We need the closing half of a vane actuator's air chamber, 20,000 a year. Sizes in mm, from the shaft axis and up from the seam.
- Chamber: bore 33, height 15.5, corner radius 2; mouth 0.3 wider in radius, over 1.1.
- Shaft 8, O-ring 8×1.5, 0.5 ring, then a 16×5 bearing from 19 to 24, carrying 377 N sideways.
- Two 4×16 dowels, 4 either side of centre, 12.2 forward, hanging 12 into the chamber; 180 N together.
- Lower half: outline 50 round, front pad 25 wide at 25.1; M4 screws reach up 8, on a 43 circle, at the rear and 60° either side of front; 3×10 pins on a 42.6 circle, 102° either side. Its 35×1 O-ring lies in a groove from 34.4 to 37 across, and seals on our seam face.
- Mounting plate: lies at 18, centred on a 20 h9 pilot between 22 and 24. Below 22 it leaves room 21.6 round, and 16 wide to 16.2 forward. Its M5 screws reach down 7.7, front and rear on the 43 circle.

Air 1.0 MPa, up to 60 °C.

The plate lies only 2.5 mm above the chamber's roof, yet the bearing ends at 24 mm and the dowels need depth. I use the room that the plate leaves: a 21 mm collar round the bearing and a lug over the dowels, both drafted 1.5°. The dowel holes take 4 mm of press fit and keep 2 mm of metal behind them.

It is a die casting in A380, since the die then shapes collar, lug and pad, with pockets to keep the walls even. Seam face, chamber, gland, bearing seat and pilot are turned. The top is dished 0.2 mm inside a 35 mm circle, so the plate bears on the outer ring of the face, where its screws are.

The M5 threads have 8 mm of full depth from above, and the M4 threads 8 mm from the seam. At the rear, both share one axis and their drillings meet. About 6.6 mm of M4 thread remains there, and the screw tips stay 2.3 mm apart.

The bearing seat alone doesn't always hold at 60 °C. The widest N6 bore grips the smallest outer ring by only 0.001 mm, and the aluminium outgrows the steel by about 0.006 mm, which leaves that ring 0.005 mm loose. The air's push swings round with the vane, so a loose ring would creep and wear the seat. The outer ring must therefore go in with a thin film of bearing retaining compound.

CAD program (FreeCAD, mm):

```python
"""Upper body. Seam face at z = 0."""

import math

import FreeCAD as App
import Part
from FreeCAD import Vector

body_d = 50
lower_h = 22
upper_h = 18
body_draft = 1
edge_r = 1
seam_chamfer = 0.2
pad_w = 25
pad_face = 25.1  # from the axis, at the seam
pad_depth = 6  # reaches back into the wall
pad_blend = 0.5
upper_pad_h = 4
body_pilot_d = 20  # round the bearing; it centres the plate
body_pilot_h = 2
pilot_play = 0.03  # h9 in H8
lead_in = 0.3
collar_d = 21
lug_r = 3.7  # about each dowel
dish_d = 35  # left as cast, a little under the face that the plate lies on
dish_h = 0.2
bolt_circle = 43
bolt_count = 6
front = -90  # direction of the ports
thread_d = 5  # M5
thread_pitch = 0.8
end_thread_h = 8  # of full thread, for the plate screws; the drill stops short of the seam, but at the rear it meets the M4 hole
tap_lead = 2.5  # pitches that a tap goes past the full thread
tap_room = 1.5  # pitches that the drill goes past the tap
drill_angle = 140
body_screw_d = 4  # M4
body_screw_pitch = 0.7
body_screw_l = 25
body_notch_h = 5
core_draft = 1.5
pocket_circle = 42.6
pocket_w = 3.2
pocket_h = 9.5
cast_r = 0.8
root_r = 0.5  # small inside corners of castings and mouldings
pocket_arc = 27
short_pocket_arc = 10  # beside the locating pins
small_pocket_arc = 4  # where the upper body has no screw hole
pin_pocket_angle = 82  # to each side of the front
bore_d = 33
half_depth = 15.5
bore_corner_r = 2
bore_lead = (0.3, 1.1)  # across and along, 15 degrees; the rubber seals inside the chamber swell to fill the vee that this leaves at the seam
pin_d = 3  # m6
pin_angle = 102  # to each side of the front
pin_seat_d = 3.02  # reamed, a slip fit: the blind holes keep the pins in
pin_seat_h = 5.5
ream_stock = 0.2  # drilled so much under the pin
ream_margin = 0.5  # drilled so much deeper than reamed
shaft_hole_d = 8.2
land_t = 1  # between chamber and gland
gland_d = 10.5
gland_h = 2
gland_lead = (0.35, 0.6)  # across and along
backup_t = 0.5
bearing_d = 16  # 688ZZ, static rating 710 N; it takes 377 N at the highest pressure and the full side load
bearing_grip = 0.012  # N6: at 60 C still tight at mid-tolerance, but up to 0.005 loose at the limit; it leaves the bearing some play
dowel_d = 4  # m6, hardened; two in the chamber's roof
dowel_pitch = 8
dowel_y = -12.2
dowel_seat_d = 3.98  # reamed, a press fit
dowel_seat_h = 4
gland_z = half_depth + land_t  # these from the seam, which is the middle of the chamber
backup_z = gland_z + gland_h
bearing_z = backup_z + backup_t
pilot_top = lower_h + body_pilot_h
collar_h = lower_h - upper_h
notch_z = lower_h - body_notch_h
body_thread_h = body_screw_l - notch_z
bolt_step = 360 / bolt_count
O = Vector(0, 0, 0)
Z = Vector(0, 0, 1)
rear_pockets = [(-front + side * bolt_step / 2, pocket_arc) for side in (-1, 1)]
pin_pockets = [(front + side * pin_pocket_angle, short_pocket_arc) for side in (-1, 1)]
upper_pockets = rear_pockets + pin_pockets + [(front + side * angle, arc) for side in (-1, 1) for angle, arc in ((bolt_step / 2, pocket_arc), (2 * bolt_step, small_pocket_arc))]
pin_spots = [App.Rotation(Z, front + side * pin_angle).multVec(Vector(pocket_circle / 2, 0, 0)) for side in (-1, 1)]
bolt_spots = [App.Rotation(Z, front + bolt_step * k).multVec(Vector(bolt_circle / 2, 0, 0)) for k in range(bolt_count)]
body_screw_spots = bolt_spots[1::2]
plate_screw_spots = bolt_spots[::3]
dowel_spots = [Vector(side * dowel_pitch / 2, dowel_y, half_depth) for side in (-1, 1)]


def half_section(points):
    """The face that (radius, z) points enclose, to be revolved about Z."""
    corners = [Vector(r, 0, z) for r, z in points]
    return Part.Face(Part.makePolygon(corners + corners[:1]))


def circle_edge(part, d, z):
    """The round edge of that diameter about the axis, at that height."""
    return [e for e in part.Edges if isinstance(e.Curve, Part.Circle) and abs(e.Curve.Radius - d / 2) < 1e-3 and (e.Curve.Center - Vector(0, 0, z)).Length < 1e-3]


def wall_pocket(angle, arc, depth):
    """A drafted pocket along the wall's middle, from a face at z = 0 upward."""
    middle = pocket_circle / 2
    base_r = pocket_w / 2
    top_r = base_r - depth * math.tan(math.radians(core_draft))
    section = half_section([(middle - base_r, 0), (middle + base_r, 0), (middle + top_r, depth), (middle - top_r, depth)])
    pocket = section.revolve(O, Z, arc)
    # half a cone rounds each end
    end = Part.makeCone(base_r, top_r, depth, Vector(middle, 0, 0), Z, 180)
    pocket = pocket.multiFuse([end.rotated(Vector(middle, 0, 0), Z, 180), end.rotated(O, Z, arc)]).removeSplitter()
    pocket = pocket.makeFillet(cast_r, [e for e in pocket.Edges if e.CenterOfMass.z > depth - 1e-3])
    return pocket.rotated(O, Z, angle - arc / 2)


def cast_shell(height, pad_h, pockets):
    """What both body halves share: drum, port pad and wall pockets. The seam is z = 0."""
    slope = math.tan(math.radians(body_draft))
    inset = pad_h * slope
    # the wedge narrows along its y, which is then turned up to z
    pad = Part.makeWedge(-pad_w / 2, 0, pad_face - pad_depth, pad_face - pad_depth + inset, -pad_w / 2 + inset,
                         pad_w / 2, pad_h, pad_face, pad_face - inset, pad_w / 2 - inset)
    pad = pad.rotated(O, Vector(1, 0, 0), 90)
    pad = pad.makeFillet(edge_r, [e for e in pad.Edges if e.CenterOfMass.z > 1e-3 and e.CenterOfMass.y < -pad_face + pad_depth - edge_r])

    shell = Part.makeCone(body_d / 2, body_d / 2 - height * slope, height)
    shell = shell.makeFillet(edge_r, [e for e in shell.Edges if e.CenterOfMass.z > height - 1e-3])
    shell = shell.fuse(pad).removeSplitter()
    # where the pad meets the drum
    blend = [e for e in shell.Edges
             if e.CenterOfMass.z > 1e-3 and e.BoundBox.ZMax < pad_h + edge_r
             and all(abs(math.hypot(v.X, v.Y) - (body_d / 2 - v.Z * slope)) < 1e-3 for v in e.Vertexes)]
    shell = shell.makeFillet(pad_blend, blend)
    shell = shell.makeChamfer(seam_chamfer, [e for e in shell.Edges if abs(e.CenterOfMass.z) < 1e-3])
    for angle, arc in pockets:
        shell = shell.cut(wall_pocket(angle, arc, pocket_h))
    return shell


def collar_outline(z, grow=0):
    """The bearing's collar and the dowels' lug, as they stand on the upper body."""
    r = collar_d / 2 + grow
    corner_r = lug_r + grow
    inside_r = cast_r - grow
    x = dowel_pitch / 2
    # centre of the inside corner between collar and lug
    cx = x + corner_r + inside_r
    cy = -math.sqrt((r + inside_r) ** 2 - cx ** 2)
    a = math.atan2(-cy, cx)
    diagonal = corner_r * math.sqrt(0.5)
    points = [
        (r * math.cos(a), -r * math.sin(a)),
        (cx - inside_r * math.cos(a / 2), cy + inside_r * math.sin(a / 2)),
        (x + corner_r, cy),
        (x + corner_r, dowel_y),
        (x + diagonal, dowel_y - diagonal),
        (x, dowel_y - corner_r),
    ]
    p = [Vector(px, py, z) for px, py in points]
    q = [Vector(-px, py, z) for px, py in points]
    curves = [
        Part.Arc(q[0], Vector(0, r, z), p[0]),
        Part.Arc(p[0], p[1], p[2]),
        Part.LineSegment(p[2], p[3]),
        Part.Arc(p[3], p[4], p[5]),
        Part.LineSegment(p[5], q[5]),
        Part.Arc(q[5], q[4], q[3]),
        Part.LineSegment(q[3], q[2]),
        Part.Arc(q[2], q[1], q[0]),
    ]
    return Part.Wire([c.toShape() for c in curves])


def chamber_points():
    """Half of the chamber from the seam inward: lead-in, bore, end wall, and the lead-in of the shaft's hole."""
    across, along = bore_lead
    return [(bore_d / 2 + across, 0), (bore_d / 2, along), (bore_d / 2, half_depth), (shaft_hole_d / 2 + lead_in, half_depth), (shaft_hole_d / 2, half_depth + lead_in)]


def seat_points():
    """From the pilot's end inward: bearing seat, the shoulder that its outer ring stops on, and the O-ring's gland."""
    across, along = gland_lead
    seat_r = (bearing_d - bearing_grip) / 2
    return [(seat_r + lead_in, pilot_top), (seat_r, pilot_top - lead_in), (seat_r, bearing_z), (gland_d / 2 + across, bearing_z), (gland_d / 2, bearing_z - along),
            (gland_d / 2, gland_z), (shaft_hole_d / 2, gland_z)]


def pin_hole(diameter, seat_d, depth):
    """A blind, reamed hole from z = 0 upward, with its lead-in."""
    seat_r = seat_d / 2
    drill_r = (diameter - ream_stock) / 2
    section = half_section([(0, -lead_in), (seat_r + 2 * lead_in, -lead_in), (seat_r, lead_in), (seat_r, depth),
                            (drill_r, depth), (drill_r, depth + ream_margin), (0, depth + ream_margin)])
    return section.revolve(O, Z, 360)


def tapped_depths(pitch, full_h):
    """How deep tap and drill go for so much full thread."""
    return full_h + tap_lead * pitch, full_h + (tap_lead + tap_room) * pitch


def tapped_hole(diameter, pitch, full_h):
    """A blind thread from z = 0 upward."""
    tap_h, drill_h = tapped_depths(pitch, full_h)
    drill_r = (diameter - pitch) / 2
    tip_z = drill_h + drill_r / math.tan(math.radians(drill_angle / 2))
    section = half_section([(0, 0), (diameter / 2, 0), (diameter / 2, tap_h), (drill_r, tap_h), (drill_r, drill_h), (0, tip_z)])
    return section.revolve(O, Z, 360)


def bored_half(shell):
    """What is cut alike in both halves: pilot, chamber, gland, bearing seat, and the holes for pins and dowels."""
    pilot = Part.makeCylinder((body_pilot_d - pilot_play) / 2, body_pilot_h, Vector(0, 0, lower_h))
    pilot = pilot.makeChamfer(lead_in, circle_edge(pilot, body_pilot_d - pilot_play, pilot_top))
    body = shell.fuse(pilot).removeSplitter()
    chamber = half_section([(0, 0), *chamber_points(), *reversed(seat_points()), (0, pilot_top)]).revolve(O, Z, 360)
    chamber = chamber.makeFillet(bore_corner_r, circle_edge(chamber, bore_d, half_depth))
    body = body.cut(chamber)
    for spot in pin_spots:
        body = body.cut(pin_hole(pin_d, pin_seat_d, pin_seat_h).translated(spot))
    for spot in dowel_spots:
        body = body.cut(pin_hole(dowel_d, dowel_seat_d, dowel_seat_h).translated(spot))
    return body


def upper_shell():
    """The upper half's drum with its dished top, collar and lug."""
    dish_z = upper_h - dish_h
    shell = cast_shell(upper_h, upper_pad_h, upper_pockets)
    shell = shell.cut(Part.makeCylinder(dish_d / 2, dish_h, Vector(0, 0, dish_z)))
    shrink = (lower_h - dish_z) * math.tan(math.radians(core_draft))
    collar = Part.makeLoft([collar_outline(dish_z), collar_outline(dish_z + dish_h + collar_h, -shrink)], True, True)
    shell = shell.fuse(collar).removeSplitter()
    # the collar's foot, inside the dish
    foot = [e for e in shell.Edges
            if abs(e.CenterOfMass.z - dish_z) < 1e-3 and all(math.hypot(v.X, v.Y) < dish_d / 2 - 0.1 for v in e.Vertexes)]
    return shell.makeFillet(root_r, foot)


body = bored_half(upper_shell())
for spot in body_screw_spots:
    body = body.cut(tapped_hole(body_screw_d, body_screw_pitch, body_thread_h).translated(spot))
for spot in plate_screw_spots:
    hole = tapped_hole(thread_d, thread_pitch, end_thread_h).rotated(O, Vector(1, 0, 0), 180)
    body = body.cut(hole.translated(Vector(spot.x, spot.y, upper_h)))

result = body.removeSplitter()
Part.show(result)
```
